The pinion on a small servo motor runs at up to 13,000 rpm and passes on 7.7 mN m at stall to a 53-tooth brass wheel of module 0.3 (shift -0.4), 9.45 mm away, at 5.3:1. The 1.5 mm shaft has a flat 0.6 mm from its axis, which runs from 1.3 to 2.9 mm above the motor's face; the wheel lies at 1.5 to 2.6 mm, and the room round the pinion is a bore of 4.6 mm with its roof at 3.15. The motor's plastic end cap can't bear the force of fitting it, but the shaft is open at the tail and can be supported there; 20,000 are made a year.

Ten teeth round a 1.5 mm shaft make a thin rim. I shift them by +0.4, which all but avoids undercut and gives a root circle of 2.49 mm and half a millimetre of wall. The tips are then 3.84 mm across, nearly 0.4 clear of the room's wall.

A rim like that shouldn't carry a heavy press. The bore is broached with a flat that takes the torque, and the fit is only 0.01 mm tight. Even that may take 380 N to press on, so the shaft's tail must stand on an anvil.

I use 42CrMo4 rod that is already tempered, turned, drilled, broached and then hobbed. The tooth force is 7.7 / 1.5 = 5 N, so it needs no hardening afterwards, which could close so small a bore. At 1.6 mm long it covers the wheel with some over at both ends, and the upper ends of the teeth are chamfered to help the mesh together.

The part in CadQuery (millimetres):

```python
"""Motor pinion. Its lower end is z = 0, which lies 1.3 above the motor's face."""

from math import acos, cos, pi, radians, sin, sqrt, tan
import cadquery as cq

UP, DOWN = 1, -1
STAGE_1 = (0.3, 10, 53, 0.4, 0.06)
PRESSURE_ANGLE = 20


def pinion_of(stage):
    return stage[0], stage[1], stage[3], 0


def tip_d(gear):
    module, count, shift, _ = gear
    return module * (count + 2 + 2 * shift)


EDGE_BREAK = 0.1
TOOTH_LEAD = 0.15
MOTOR_PINION_FACE = 1.6
MOTOR_SHAFT_D = 1.5
MOTOR_PRESS = 0.01
MOTOR_FLAT_X = 0.6
MOTOR_PINION_BORE = MOTOR_SHAFT_D - MOTOR_PRESS


def lead_in(z, d, way, size):
    """Chamfers the mouth of a hole of diameter d that starts at z and runs along way."""
    depth = size + 0.1
    r = d / 2 + size
    return cq.Solid.makeCone(r, r - depth, depth, cq.Vector(0, 0, z), cq.Vector(0, 0, way))


def polar(r, angle):
    return r * cos(angle), r * sin(angle)


def teeth(gear):
    """The outline of an involute spur gear with rounded roots, with a tooth on +X."""
    module, count, shift, thinning = gear
    angle = radians(PRESSURE_ANGLE)
    base, tip = module * count / 2 * cos(angle), tip_d(gear) / 2
    root = tip - 2.25 * module
    half = (pi / 2 + 2 * shift * tan(angle) - thinning / module) / count + tan(angle) - angle
    start = max(root + 0.25 * module, base)
    radii = [start + (tip - start) * (k / 4) ** 1.5 for k in range(5)]
    flank = [(r, half - tan(acos(min(base / r, 1))) + acos(min(base / r, 1))) for r in radii]
    step = 2 * pi / count
    tooth = [(r, -a) for r, a in flank] + [(tip, 0)] + flank[::-1] + [(root, step / 2)]
    points = [polar(r, a + k * step) for k in range(count) for r, a in tooth]
    outline = cq.Workplane("XY").moveTo(*points[0])
    for middle, end in zip(points[1::2], points[2::2] + points[:1]):
        outline = outline.threePointArc(middle, end)
    return outline.close()


def flatted(d, flat):
    """A circle that is cut off by a flat on +X."""
    y = sqrt((d / 2) ** 2 - flat**2)
    return cq.Workplane("XY").moveTo(flat, y).threePointArc((-d / 2, 0), (flat, -y)).close()


def tooth_leads(gear, z):
    """Chamfers the ends of the teeth at z, where they slide into mesh."""
    tip_r = tip_d(gear) / 2
    return (
        cq.Workplane("XZ")
        .polyline([(tip_r - TOOTH_LEAD - 1, z + 1), (tip_r + 1, z + 1), (tip_r + 1, z - TOOTH_LEAD - 1)])
        .close()
        .revolve(360, (0, 0, 0), (0, 1, 0))
    )


pinion = (
    teeth(pinion_of(STAGE_1))
    .extrude(MOTOR_PINION_FACE)
    .cut(tooth_leads(pinion_of(STAGE_1), MOTOR_PINION_FACE))
    .cut(flatted(MOTOR_PINION_BORE, MOTOR_FLAT_X).extrude(MOTOR_PINION_FACE))
)
for z, way in ((0, UP), (MOTOR_PINION_FACE, DOWN)):
    pinion = pinion.cut(cq.Workplane(obj=lead_in(z, MOTOR_PINION_BORE, way, EDGE_BREAK)))

result = pinion
```
